One of two separate blades on a toy quadcopter's rotor that turns counter-clockwise, seen from above. Datum: the blade's pivot axis, with z 0 on top of the motor, in mm.
- The pivot is 5.2 from the rotor's axis; the second blade's pivot lies opposite.
- A fixed screw holds the blade: shoulder 2.5 across and 5.25 long, head 3.8 across and 0.9 high. The blade must swing freely on it, so that it can be folded by hand.
- Nothing may reach more than 60 from the pivot, where the body is close.
- When the craft folds, an arm passes over the motor at z 7.6.
- Speed: up to 10,500 rpm. Lift: up to 0.45 N per blade.
- It will strike walls and furniture, and owners replace it.
- 400,000 a year, before spares.

Spin pulls on the blade far harder than lift does. About 0.7 g of blade at a 32 mm radius and 1,100 rad/s pulls with some 27 N. On the roughly 7 mm² just outside the eye that is about 3.9 MPa, and bending from lift adds about 8 MPa. PA6 carries this easily, takes knocks and flows into thin edges, so the blade is injection moulded in it.

The blade reaches 55 mm from its pivot. Its chord grows to 15.5 mm at 21 mm out and narrows to 5.5 mm at the tip. Pitch falls from 30° at the root to 9° at the tip, because the tip moves faster through the air. The edges are 0.7 mm thick.

A 6 mm eye, 5.9 mm tall, turns on the shoulder with 0.25 mm of play both across and along. The pull can then swing the blade straight. The screw's head sinks into the eye, and its top, at z 6.15, clears the arm that passes over.

CAD program (CadQuery, mm):

```python
"""Propeller blade B."""

import math
import cadquery as cq

DRAFT = 0.7
EYE_D, EYE_H, EYE_BORE = 6, 5.9, 2.75
BLADE_ROWS = [(1.6, 1.7, -1.7, 3.6, 30, 2), (5, 3.3, -3.4, 3.6, 29, 1.6), (9, 5.0, -5.8, 3.5, 25, 1.3), (14, 6.3, -7.8, 3.4, 22, 1.2), (21, 6.7, -8.8, 3.3, 18, 1.1),
              (29, 6.4, -8.6, 3.2, 15, 1.05), (37, 5.6, -7.4, 3.1, 13, 1), (44, 4.6, -5.9, 3.0, 11, 0.95), (50, 3.7, -4.3, 2.9, 10, 0.9), (55, 2.8, -2.7, 2.8, 9, 0.85)]
BLADE_EDGE, BLADE_CAMBER = 0.7, 0.04
SCREW_HEAD = 3.8
SCREW_HEAD_H = 0.9


def lean(height, draft=DRAFT):
    return abs(height) * math.tan(math.radians(draft))


def blade_line(row, share, rise=0):
    """A point of a blade row's camber line, from its leading edge (0) to its trailing edge (1)."""
    r, leading, trailing, middle, pitch, _ = row
    chord = leading - trailing
    return cq.Vector(r, leading - share * chord, middle + (0.5 - share) * chord * math.tan(math.radians(pitch)) + 4 * BLADE_CAMBER * chord * share * (1 - share) + rise)


def make_blade_b():
    """Turns counter-clockwise seen from above."""
    swell = ((0, 0), (0.12, 0.7), (0.35, 1), (0.7, 0.85), (1, 0))
    marks = [share for share, _ in swell]
    sections = []
    for row in BLADE_ROWS:
        top, under = [[blade_line(row, share, s * (BLADE_EDGE + (row[5] - BLADE_EDGE) * full) / 2) for share, full in swell] for s in (1, -1)]
        sections.append(cq.Wire.assembleEdges([
            cq.Edge.makeSpline(top, parameters=marks),
            cq.Edge.makeLine(top[-1], under[-1]),
            cq.Edge.makeSpline(under, parameters=marks),
            cq.Edge.makeLine(under[0], top[0]),
        ]))

    middle = BLADE_ROWS[0][3]
    eye = (
        cq.Workplane("XZ")
        .polyline([(0, 0), (EYE_D / 2 - lean(middle), 0), (EYE_D / 2, middle), (EYE_D / 2 - lean(EYE_H - middle), EYE_H), (0, EYE_H)])
        .close()
        .revolve(360, (0, 0, 0), (0, 1, 0))
    )

    seat = EYE_H - SCREW_HEAD_H
    bore = (
        cq.Workplane("XZ")
        .polyline([
            (0, 0), (EYE_BORE / 2, 0), (EYE_BORE / 2, seat - 0.15), ((EYE_BORE + 0.3) / 2, seat),
            ((SCREW_HEAD + 0.3) / 2, seat), ((SCREW_HEAD + 0.3) / 2, EYE_H), (0, EYE_H),
        ])
        .close()
        .revolve(360, (0, 0, 0), (0, 1, 0))
    )

    return cq.Workplane(obj=cq.Solid.makeLoft(sections)).union(eye).cut(bore)


result = make_blade_b()
```
